This link joins a robot's forearm-roll drive to its wrist barrel. Measure along the roll axis from the elbow axis.

- Root: starts at 86 mm. A Ø92 × 6 steel disc seats at 92 mm, with eight M3 screws on Ø86 from 22.5° and a Ø3 pin at 0°, the side toward which the tip is offset. Wires need Ø78 inside it. The drive's Ø100 barrel ends at 85 mm: its foam seal, Ø95 to Ø99, rubs on the link's end face, and its zero mark lies at 180°.
- Tip: the wrist barrel's flat Ø94 face lies at 498 mm, centred 158 mm to the side. It has a Ø62 pilot bore and M4 threads on Ø74 at 0°, ±41°, ±82° and ±123° from the outward side.
- A slit foam disc, Ø59 × 6, holds the harness at the tip.
- Keep out: the wrist head swings within 130 mm of a cross axis at 559 mm, from the roll axis to 87 mm aside.

Tilt at the root is 90 N m at rest, 140 N m at peak. White, IP54, 400 a year.

The link must leave its axis, pass the swinging head and end square to a face 158 mm aside, with wires inside. A hollow S-curve does this in one piece: A356, sand-cast round a bowed core, milled at both ends and painted.

Sections are ellipses, faired from Ø100 at the root to a waist of about 65 × 49 mm. The full 140 N m there gives 140,000 / 9,000 = 16 MPa. Walls are 5 mm in depth and 6 mm across the bow, since the slanted stretch thins them to nearly 5.

Behind the root's seat stand 11.5 mm of metal: 7 mm of thread, 1.5 mm of run-out and 3 mm closed.

At the tip a spigot Ø61.85 × 3 mm centres the barrel. Seven sunk M4 screws enter from the forearm's side through a 4.5 mm flange. None sits under the bow, where no drill reaches. A Ø57 seat squeezes the foam disc by 2 mm.

Bare milled faces alone do not surely keep out splashed water as IP54 asks, and the screw holes lead it between them. So a closed bead of flange sealant goes round the tip's clean, unpainted face on about Ø66, between spigot and screw holes, before the barrel goes on. From the barrel's chamfered bore at Ø63 to the holes' inner edge at Ø69.5 it has (69.5 − 63) / 2 = 3.25 mm of land. The screws still draw metal to metal, so the link's length stays. Whoever parts the joint cleans both faces and lays a new bead.

The model, in build123d:

```python
"""Forearm."""

import math
from dataclasses import dataclass, replace
from functools import cache
from build123d import *

FOREARM = 559
FOREARM_SIDE = 34.5
FOREARM_BOW = 158
MOUTH_3 = 112
MOUTH_4 = 85
MOUTH_5 = 88
GAP = 1  # between two links
EASY = 0.15
LEAD_IN = 0.5
PIN_PRESS = 0.02
PITCH = {2: 0.4, 3: 0.5, 4: 0.7, 5: 0.8, 6: 1, 8: 1.25, 20: 1.5}
CORE = {2: 1.6, 3: 2.5, 4: 3.3, 5: 4.2, 6: 5, 8: 6.8}
CLEAR = {2: 2.4, 3: 3.5, 4: 4.5, 5: 5.5, 6: 6.6, 8: 9}
HEAD = {2: 3.8, 3: 5.5, 4: 7, 5: 8.5, 6: 10, 8: 13}
COUNTERSINK = {3: 7, 4: 9.2, 6: 13.7}
RUN_OUT = 3  # pitches that a blind hole is drilled past its thread
BEARINGS = {25: ("6805", 28.8, 37, 7), 20: ("6804", 23.8, 32, 7), 15: ("6802", 17.9, 24, 5)}  # bore: name, between the rings, outside, width


@dataclass(frozen=True)
class Rear:
    """What cartridges with one shaft size share."""
    name: str
    shaft: float
    tube: float
    tube_bore: float
    seal: float
    brake: float
    brake_circle: float
    post_circle: float
    deck: float  # outside of the encoder housing
    board: float
    bundle: float  # the wires in the tube

    flats = property(lambda r: r.shaft - 2)
    ring = property(lambda r: r.shaft + 7)
    ring_seats = property(lambda r: {"Motor": r.flats - 0.2, "Joint": r.tube - 0.5})
    register = property(lambda r: r.brake + 1)
    bearing_hub = property(lambda r: BEARINGS[r.shaft][2] + 7)


LARGE = Rear("large", shaft=25, tube=20, tube_bore=17, seal=33, brake=60, brake_circle=53, post_circle=67, deck=74, board=90, bundle=5.5)
SMALL = Rear("small", shaft=20, tube=15, tube_bore=12, seal=28, brake=44, brake_circle=38, post_circle=50, deck=56, board=72, bundle=4)
CASE_BOLTS = (0, 90, 180, 270)
SPIGOT = 2
SHIELD_GAP = 0.1
SEAL_WIDTH = 4
WINDING = 4
END_WALL = 11
CLIP = 1.2
SEAL_GAP = 0.2
ENCODER_RING = 8
RING_GAP = 1
RING_LIP = 0.5
DECK = 3.5
DECK_GAP = 0.5
BOARD_POST = 16
STUD = 5
PIN = 3
PIN_LENGTH = 10
TIE_NOTCH = 4


@dataclass(frozen=True)
class Drive:
    """One kind of cartridge. Its axis is z, from the barrel's mouth toward the cap."""
    name: str
    size: int
    rear: Rear
    gear: float  # outside of the rigid ring
    circle: float
    bolt: int
    bolts: int
    rim: float  # outside of the torque sensor
    rim_circle: float
    sensor: float
    spoke: float
    spoke_end: float
    slot: float
    relief: float  # width of the cut that frees a spoke from the bearing
    ring_circle: float  # screws from the sensor into the bearing's inner ring
    ring_bolt: int
    ring_screw: float
    bearing: float  # outside of the crossed roller bearing
    track: float  # its pitch circle
    roller: float
    race_width: float
    cup: float
    cup_circle: float
    cup_bolt: int
    cup_pilot: float  # the spigot of the sensor's hub
    boss: float
    teeth_width: float
    gear_end: float
    flange: float
    web: float
    stator: float
    stack: float
    air_gap: float
    brake_length: float
    anchor_leg: float = 22
    overhang: float = 8  # from the cam to the rotor's front bearing
    stack_at: float = 20  # from the cam to the stator's stack
    stop_at: float = 20  # from the cam to the rotor's stop on its shaft
    pocket: float = 0  # depth of the room for the winding in the motor housing's end wall
    brake_screw: float = 20

    motor = property(lambda s: s.stator + 6)
    shield = property(lambda s: s.stator + 3)
    hub = property(lambda s: s.cup_circle + HEAD[s.cup_bolt] + 1)
    gland = property(lambda s: s.hub - 2)
    pilot = property(lambda s: s.ring_circle + 2 * s.ring_bolt)
    race = property(lambda s: s.track - 1)
    web_front = property(lambda s: s.gear_end + s.flange)
    web_back = property(lambda s: s.web_front + s.web)
    web_bore = property(lambda s: s.motor + 0.5)
    spot_face = property(lambda s: s.circle + HEAD[s.bolt] + 2)
    mouth = property(lambda s: s.rim + 1)
    opening = property(lambda s: s.rim_circle - 2 * s.bolt - 2)
    seat = property(lambda s: -GAP - s.sensor)
    casing = property(lambda s: s.cup + 5)
    casing_end = property(lambda s: s.gear_end - s.teeth_width)
    shield_front = property(lambda s: s.gear_end + SPIGOT + SHIELD_GAP)
    front_bearing = property(lambda s: s.gear_end + s.overhang)
    seal_at = property(lambda s: s.front_bearing - CLIP - SEAL_GAP - SEAL_WIDTH)
    rotor_stop = property(lambda s: s.gear_end + s.stop_at)
    stack_front = property(lambda s: s.gear_end + s.stack_at)
    stack_back = property(lambda s: s.stack_front + s.stack)
    pocket_floor = property(lambda s: s.stack_back + WINDING + 1)
    rear_bearing = property(lambda s: s.pocket_floor - s.pocket)
    motor_end = property(lambda s: s.rear_bearing + END_WALL)
    motor_rim = property(lambda s: s.motor_end - SPIGOT)
    deck_thread = property(lambda s: STUD + (2 if s.pocket else 1))
    brake_end = property(lambda s: s.motor_end + s.brake_length)
    motor_ring = property(lambda s: s.brake_end + DECK_GAP)
    joint_ring = property(lambda s: s.motor_ring + ENCODER_RING + RING_GAP)
    shaft_end = property(lambda s: s.motor_ring + ENCODER_RING - RING_LIP)
    tube_end = property(lambda s: s.joint_ring + ENCODER_RING - RING_LIP)
    hub_end = property(lambda s: s.race_width + SPIGOT)
    deck_at = property(lambda s: s.motor_ring + DECK)
    board_at = property(lambda s: s.deck_at + BOARD_POST)
    rim_angles = property(lambda s: spaced(s.bolts, 180 / s.bolts))
    anchor_eye = property(lambda s: HEAD[s.ring_bolt] / 2 + 1.5)
    anchor_tie = property(lambda s: s.anchor_leg - TIE_NOTCH)
    web_angles = property(lambda s: [a for a in spaced(s.bolts + 4) if a not in CASE_BOLTS])


D25 = Drive("25", 25, LARGE, gear=90, circle=82, bolt=4, bolts=12, rim=106, rim_circle=98, sensor=8, spoke=8, spoke_end=38, slot=3, relief=12,
            ring_circle=55, ring_bolt=5, ring_screw=16, bearing=90, track=74, roller=5.5, race_width=14,
            cup=63, cup_circle=33, cup_bolt=6, cup_pilot=24, boss=4, teeth_width=10, gear_end=46, flange=6, web=6, stator=68, stack=32, air_gap=45, brake_length=19,
            overhang=6.5, stack_at=17.5, stop_at=17.5, pocket=3.5, brake_screw=22)
D20 = Drive("20", 20, SMALL, gear=70, circle=62, bolt=3, bolts=8, rim=82, rim_circle=76, sensor=6, spoke=5, spoke_end=28, slot=3, relief=10,
            ring_circle=42, ring_bolt=3, ring_screw=12, bearing=70, track=57, roller=4, race_width=13,
            cup=49, cup_circle=25, cup_bolt=4, cup_pilot=18.5, boss=3, teeth_width=8, gear_end=36, flange=5, web=5, stator=50, stack=14, air_gap=32, brake_length=14, anchor_leg=12, overhang=6.5)
D20_WIDE = replace(D20, name="20 wide", rim=92, rim_circle=86, ring_circle=48, ring_bolt=4, ring_screw=16, bearing=80, track=66, roller=5.5, anchor_leg=22)


@dataclass(frozen=True)
class Dome:
    """The rear of a barrel, from its belly on. The cap is what lies behind the slanted seam."""
    rows: tuple  # (z, radius)
    crown: float
    top: float
    seam: float
    slant: float = 28


@dataclass(frozen=True)
class Collar:
    radius: float
    crease: float
    height: float
    spacer: float
    deck: float  # the casting's wall under the tube's spigot


@dataclass(frozen=True)
class Housing:
    """A barrel along z with a branch along x."""
    drive: Drive
    nose: tuple  # (z, radius) from the mouth toward the belly
    belly: float
    dome: Dome
    branch_at: float
    branch_end: float
    branch_radius: float
    carries: Drive = None  # the cartridge whose sensor is screwed to the branch
    blend: tuple = None  # where the branch runs out on the barrel: degrees to each side, mm toward mouth and cap
    saddle: float = 0  # how far the branch's foot stands proud of the barrel
    skirt: tuple = None  # (x, half length, half width, fullness)
    collar: Collar = None
    mark: float = 180  # where the zero marks on both sides of the joint's gap meet


LINK_DOME = Dome(((0, 55), (60, 52), (88, 46), (104, 40)), crown=13, top=31, seam=58, slant=35)
WRIST_DOME = Dome(((0, 51), (55, 48), (83, 42), (97, 36)), crown=14, top=24, seam=44)
LINK = Housing(D20_WIDE, ((0, 50), (32, 54)), 62, LINK_DOME, MOUTH_4, MOUTH_3 - FOREARM_SIDE - GAP, 58, carries=D25, blend=(80, 66, 61))
WRIST_BARREL = Housing(D20, ((0, 45), (25, 49)), 55, WRIST_DOME, FOREARM_BOW - MOUTH_5, 61, 47,
                       skirt=((61, 47, 47, 2), (47, 49, 48, 2.2), (33, 48, 50, 2.6), (19, 44, 51, 3.2)))
WALL = 5
STOCK = 2
FOREARM_START, FOREARM_END = MOUTH_4 + GAP, FOREARM - WRIST_BARREL.branch_end
FOREARM_ROWS = ((FOREARM_START, 0, 50, 50), (160, 1, 45, 40), (235, 6, 38, 30), (330, 79, 36, 27), (440, FOREARM_BOW, 31, 23), (482, FOREARM_BOW, 34, 27), (FOREARM_END, FOREARM_BOW, 47, 47))
FLARE_CIRCLE, FLARE_SCREWS, FLARE_FLANGE, FLARE_POCKET, FLARE_POCKET_FLOOR = 74, [41 * k for k in range(-3, 4)], 4.5, 11.5, 0.7
FLARE_PILOT = 62
FLARE_PILOT_LENGTH = 3
FLARE_BORE = 54
GUIDES = {"Tube": (5.2, 78), "Forearm": (3.6, 57)}
GUIDE_THICK = 6
TRIM = 3
ZERO_MARK = 2


def spaced(count, first=0):
    return [first + 360 * k / count for k in range(count)]


def polar(radius, angle):
    return radius * math.cos(math.radians(angle)), radius * math.sin(math.radians(angle))


def on_circle(diameter, angles):
    return [polar(diameter / 2, a) for a in angles]


def chamfered(corners):
    """(diameter, z) points of a closed section; a third number chamfers that corner."""
    points = []
    for k, (d, z, *size) in enumerate(corners):
        for other in (corners[k - 1], corners[(k + 1) % len(corners)]) if size else ():
            share = size[0] / math.hypot((other[0] - d) / 2, other[1] - z)
            points.append((d + (other[0] - d) * share, z + (other[1] - z) * share))
        if not size:
            points.append((d, z))
    return points


def half_section(corners):
    with BuildSketch(Plane.XZ) as sketch:
        Polygon(*[(d / 2, z) for d, z in chamfered(corners)], align=None)
    return sketch.sketch


def ring_section(bore, outside, z0, z1):
    return half_section([(bore, z0), (outside, z0), (outside, z1), (bore, z1)])


def circles(points, diameter, plane):
    with BuildSketch(plane) as sketch:
        with Locations(*points):
            Circle(diameter / 2)
    return sketch.sketch


def drill(points, diameter, z0, z1, plane=Plane.XY):
    extrude(circles(points, diameter, plane.offset(z0)), z1 - z0, dir=plane.z_dir, mode=Mode.SUBTRACT)


def tap(points, thread, z0, z1, plane=Plane.XY):
    """Blind threads from z0 to z1, with the drilled run-out behind them."""
    drill(points, thread, z0, z1, plane)
    drill(points, CORE[thread], z1, z1 + math.copysign(RUN_OUT * PITCH[thread], z1 - z0), plane)


def zero_mark(plane, radius, angle):
    """A nick in the rim of a face that looks at a joint's gap."""
    with BuildSketch(plane) as nick:
        with Locations(Rot(0, 0, angle) * Pos(radius + 1, 0)):
            SlotCenterToCenter(2, ZERO_MARK)
    extrude(nick.sketch, -TRIM, dir=plane.z_dir, mode=Mode.SUBTRACT)


def countersink(plane, hole, mouth, depth, pocket=None):
    """A screw hole with a 90 degree seat that begins in the plane, and room for the head above it."""
    revolve(plane * half_section([*(pocket or [(0, 3), (mouth, 3)]), (mouth, 0), (hole, (hole - mouth) / 2), (hole, -depth), (0, -depth)]), Axis(plane.origin, plane.z_dir), mode=Mode.SUBTRACT)


CENTRE = [(0, 0)]


def rim_thread(s):
    return 2 * s.bolt + 1


def sensor_seat(s, plane, tapped=True):
    """Recess, threads and index pin hole for a torque sensor's rim."""
    revolve(plane * half_section([(0, 0), (s.rim + 2 * LEAD_IN, 0), (s.rim + 2 * LEAD_IN, -GAP), (s.rim, -GAP - LEAD_IN), (s.rim, s.seat), (0, s.seat)]),
            Axis(plane.origin, plane.z_dir), mode=Mode.SUBTRACT)
    if tapped:
        tap(on_circle(s.rim_circle, s.rim_angles), s.bolt, s.seat, s.seat - rim_thread(s), plane)
    drill(on_circle(s.rim_circle, [0]), PIN - PIN_PRESS, s.seat, s.seat - PIN_LENGTH / 2, plane)
    drill(on_circle(s.rim_circle, [0]), PIN - 0.2, s.seat, s.seat - PIN_LENGTH / 2 - 1, plane)


def land(s):
    """How deep the metal stands behind a link's face, where it carries a sensor."""
    return s.sensor + rim_thread(s) + RUN_OUT * PITCH[s.bolt] + 3


def loop(points):
    return Wire([Edge.make_spline(points, periodic=True, parameters=list(range(len(points) + 1)))])


def forearm_section(z, bow, width, depth):
    return loop([Vector(depth * across, bow + width * along, z) for along, across in on_circle(2, spaced(24))])


def faired(rows, count=31):
    """Sections along the cubic B-spline that the rows steer."""
    knots = [0] * 3 + list(range(len(rows) - 2)) + [len(rows) - 3] * 3
    sections = []
    for k in range(count):
        t = knots[-1] * k / (count - 1)
        first = min(int(t), knots[-1] - 1)
        near = rows[first:first + 4]
        for level in (1, 2, 3):
            shares = [(t - knots[i]) / (knots[i + 4 - level] - knots[i]) for i in range(first + level, first + 4)]
            near = [[u + (v - u) * share for u, v in zip(a, b)] for a, b, share in zip(near, near[1:], shares)]
        sections.append(forearm_section(*near[0]))
    return sections


@cache
def forearm_skin():
    return Solid.make_loft(faired(FOREARM_ROWS))


@cache
def forearm_room():
    start = FOREARM_START + land(D20_WIDE)
    rows = [(start, 0, 44, 43), *[(z, bow, width - WALL - 1, depth - WALL) for z, bow, width, depth in FOREARM_ROWS[1:-1]],
            (FOREARM_END + FLARE_PILOT_LENGTH + STOCK, FOREARM_BOW, FLARE_BORE / 2, FLARE_BORE / 2)]
    with BuildPart() as room:
        add(Solid.make_loft(faired(rows)))
        revolve(ring_section(0, D20_WIDE.opening, FOREARM_START - STOCK, start + 1), Axis.Z)
    return room.part


FOREARM_ROOT = Plane((0, 0, MOUTH_4), x_dir=(0, 1, 0), z_dir=(0, 0, -1))
FOREARM_TIP = Plane((0, FOREARM_BOW, FOREARM_END), x_dir=(0, 1, 0), z_dir=(0, 0, 1))
FLARE_SEATS = [Plane(FOREARM_TIP.from_local_coords((*p, -FLARE_FLANGE)), z_dir=(0, 0, -1)) for p in on_circle(FLARE_CIRCLE, FLARE_SCREWS)]


@cache
def make_forearm():
    with BuildPart() as forearm:
        add(forearm_skin())
        revolve(FOREARM_TIP * half_section([(0, 0), (FLARE_PILOT - EASY, 0), (FLARE_PILOT - EASY, FLARE_PILOT_LENGTH, LEAD_IN), (0, FLARE_PILOT_LENGTH)]), Axis(FOREARM_TIP.origin, (0, 0, 1)))
        add(forearm_room(), mode=Mode.SUBTRACT)
        sensor_seat(D20_WIDE, FOREARM_ROOT)
        zero_mark(FOREARM_ROOT.offset(-GAP), FOREARM_ROWS[0][2], LINK.mark)
        drill(CENTRE, GUIDES["Forearm"][1], FLARE_PILOT_LENGTH, FLARE_PILOT_LENGTH - GUIDE_THICK, FOREARM_TIP)
        # No screw under the bow, where no drill reaches; a closed bead of flange sealant on 66 mm runs inside the holes
        for seat in FLARE_SEATS:
            countersink(seat, CLEAR[4], COUNTERSINK[4], FLARE_FLANGE, [(0, 50), (FLARE_POCKET, 50), (FLARE_POCKET, FLARE_POCKET_FLOOR)])
    return forearm.part


result = make_forearm()
```
